Around two heated blocks in a thermal cycler, 20 ml of spilt water or alcohol must stay where a cloth reaches it, and off the thermoelectric modules below. From the centre of the heat sink's seat (mm), the blocks stand at x ±45, reach 99 °C and wear rubber seals with an 80 × 120 foot, 3 thick, on z 7, and a 76 × 112 wall up to z 15.5; 3 mm foam on the seat, 177.6 × 132, has an 80.6 × 120.6 window per block and a 5 × 5 hole in the middle, and is crossed at front and rear by the modules' 1.6 mm leads, at x ±15 and ±75; 2 mm foam lies on the housing's ledge at z 13.1, between a 206 × 164 opening and a 216.8 × 174.8 recess up to z 16.5. The sink has 4 mm holes at x 0, ±93 and y 0, ±70, the lid's skirt lands on a 187 × 145 line with up to 120 N, its free lip measuring 196.3 × 154.3, and 3,000 are made yearly. The plates and tube trays set on the blocks measure up to 85.5 × 127.8.

A dish must seal to blocks, sink and housing at once. It is moulded in PPS-GF40, which keeps its shape beside a block at 99 °C.

The dish is 3 mm deep, with its rim flush with the housing at z 16.5. Its floor, at z 13.5, lies 2 mm below the seals' tops and so holds about 27 ml. The floor measures 198 × 156 mm, which leaves just over 0.8 mm round the skirt's lip as it touches down.

Nine bosses take screws from under the sink, so no screw pierces the floor. Eight stand close under the skirt's line and carry its load down; their tips touch the sink and set every squeeze:

- the edges round the blocks press the seals' feet from 3 to 2.4 mm;
- a 1.6 mm wall round each group of modules presses the lower foam from 3 to 2 mm;
- the rim presses the upper foam from 2 to 1.4 mm.

Small notches in the walls pass the leads, and low ribs mark the corners round each block. Between the blocks, separate ribs for left and right would stand only 0.2 mm apart at the floor: a slot that no cloth reaches, and that takes a knife edge in the mould. Each of these two pairs is therefore one solid rib, 3.8 mm wide at the floor. The walls are drafted for one straight pull.

The model, in CadQuery:

```python
"""Drip pan. A dish for spills and condensate. Screwed down to its bosses, it squeezes the block seals by a fifth and both foam gaskets by about a third."""

import math

import cadquery as cq

DECK = 209
BLOCKS = (-45, 45)
BLOCK = (72, 108)
FLANGE = (80, 120)
FLANGE_T = 3
FOIL = 0.2
PELTIER_H = 3.6
SINK_Z = 192.5
BLOCK_Z = SINK_Z + PELTIER_H + 2 * FOIL
PAN_SCREWS = [(x, y) for x in (-93, 0, 93) for y in (-70, 0, 70)]
CHAMBER, CHAMBER_WALL, LEAD_X = (FLANGE[0] + 0.6, FLANGE[1] + 6), 1.6, 30
PAN, DISH, PAN_TOP, PAN_T, RIM_T = (216, 174), (198, 156), 206, 2.4, 2
SEAL = 2
SEAL_FOOT = 3
GASKET_T = 3
GUIDE_RIBS = (86.2, 128.4)  # round the SBS outline of a plate or tube tray
SIDES = (-1, 1)


def grown(size, by):
    return [v + 2 * by for v in size]


def pad(size, r, z0, z1, taper=0, spots=((0, 0),)):
    """Rectangles with round corners, drawn at z0, that run to z1 and narrow by the taper."""
    outline = cq.Sketch().push(spots).rect(*size).reset()
    if r:
        outline = outline.vertices().fillet(r).reset()
    return cq.Workplane("XY", origin=(0, 0, z0)).placeSketch(outline).extrude(z1 - z0, taper=taper)


def flare(size, z0, z1, taper, spots=((0, 0),)):
    """Rectangles with sharp corners, sized at z0, that widen by the taper up to z1."""
    wide = grown(size, abs(z1 - z0) * math.tan(math.radians(taper)))
    return pad(wide, 0, z1, z0, taper, spots)


def rod(d, z0, z1, taper=0, spots=((0, 0),)):
    """Circles, drawn at z0, that run to z1 and narrow by the taper."""
    return cq.Workplane("XY", origin=(0, 0, z0)).pushPoints(spots).circle(d / 2).extrude(z1 - z0, taper=taper)


def bosses(body, d, bore, z0, z1, spots):
    """Cored screw bosses, from their tips at z0 to their roots."""
    return body.union(rod(d, z0, z1, -1, spots)).cut(rod(bore, z0, z1, 0.6, spots))


PLACES = [(x, 0) for x in BLOCKS]
PAN_RIM, PAN_FLOOR, PAN_LIP = DECK - SINK_Z, PAN_TOP - SINK_Z, BLOCK_Z + FLANGE_T + 0.8 * SEAL_FOOT - SINK_Z

under, foot = PAN_FLOOR - PAN_T, GASKET_T * 2 / 3

pan = (
    pad(PAN, 8, PAN_RIM - RIM_T, PAN_RIM)
    .union(pad(grown(DISH, 2), 6, under, PAN_RIM - RIM_T, -20))
    .cut(pad(DISH, 4, PAN_FLOOR, PAN_RIM, -33))
)

# corner ribs, cut from one outline round both blocks, so that left and right share solid ribs between them
ribs = (
    pad(grown((BLOCKS[1] - BLOCKS[0] + GUIDE_RIBS[0], GUIDE_RIBS[1]), 1.8), 2, PAN_FLOOR, PAN_RIM, 8)
    .cut(flare(GUIDE_RIBS, PAN_FLOOR, PAN_RIM, 8, PLACES))
    .cut(flare((GUIDE_RIBS[0] - 18, PAN[1]), PAN_FLOOR, PAN_RIM, 8, PLACES))
    .cut(flare((PAN[0], GUIDE_RIBS[1] - 18), PAN_FLOOR, PAN_RIM, 8))
)

pan = (
    pan.union(ribs)
    .union(pad(grown(CHAMBER, CHAMBER_WALL), 2, foot, under, -0.6, PLACES))  # wall round the Peltier modules
    .cut(pad(CHAMBER, 0, foot, under, 0.6, PLACES))
    .union(pad((FLANGE[0] + 1, BLOCK[1] + 8), 2, PAN_LIP, under, -0.6, PLACES))  # bears on the seal
    .cut(pad(grown(BLOCK, SEAL + 0.1), 5, PAN_LIP, PAN_FLOOR, -0.6, PLACES))
)

pan = bosses(pan, 7, 3, 0, under, [spot for spot in PAN_SCREWS if any(spot)])
pan = pan.union(flare((7, 7), foot, under, 0.6))  # the middle boss seals on the gasket round its tip
pan = bosses(pan, 4.8, 3, 0, under, [(0, 0)])

# a lead fills each notch
notches = [(x + u, s * CHAMBER[1] / 2) for x in BLOCKS for u in (-LEAD_X, LEAD_X) for s in SIDES]
result = pan.cut(flare((1.6, 6), foot + 1.6, foot, 2, notches))
```
